Gas enters and leaves each chamber of a chemistry vacuum pump through self-acting valves, four to a pump and 6,000 a year, which open and close 1400 times a minute in solvent and HCl vapour at up to 60 °C. Each lies inside an O-ring of 22 mm bore, between two flat plastic faces 0.8 mm apart: one has a central 6 mm hole to be shut against up to 1 bar, the other a round recess, 16 mm wide and 2 mm deep, with two 4 mm passages 11 mm apart in its floor. No spring or separate hinge fits in there, and the same piece must serve as inlet and outlet.

With no room for a spring, the valve has to be its own hinge and its own seal. It is a flat disc of 1 mm FFKM, cut with a steel-rule die. FFKM is the dearest rubber, but it stands both solvents and HCl, and one valve holds less than 0.3 cm³ of it.

The disc is 22 mm across, to fit the O-ring. A C-shaped slit, 3 mm wide, frees a 10 mm flap that hangs on a 4 mm wide neck. The flap covers the 6 mm hole with 2 mm to spare all round. At 1 bar the hole presses on it with 28 mm² × 0.1 = 2.8 N.

The slit's outside matches the 16 mm recess, so the flap can swing into it. Its open area is about 110 mm², four times the hole's, so it does not throttle the gas. The 3 mm ring outside is pinched from 1 to 0.8 mm, which holds the valve. Being flat and plain, it works either face up.

CAD program (FreeCAD, mm):

```python
"""Valve."""

import FreeCAD as App
import Part
from FreeCAD import Vector

VALVE_D = 22
VALVE_T = 1
FLAP_D = 10
SLIT_D = 16

slit = Part.makeCylinder(SLIT_D / 2, VALVE_T)
slit = slit.cut(Part.makeCylinder(FLAP_D / 2, VALVE_T))
slit = slit.cut(Part.makeBox(SLIT_D, 4, VALVE_T, Vector(0, -2, 0)))
corners = [e for e in slit.Edges if e.BoundBox.ZLength > VALVE_T / 2 and e.CenterOfMass.x > 0]
slit = slit.makeFillet(1, corners)

valve = Part.makeCylinder(VALVE_D / 2, VALVE_T).cut(slit)

result = valve
Part.show(result)
```
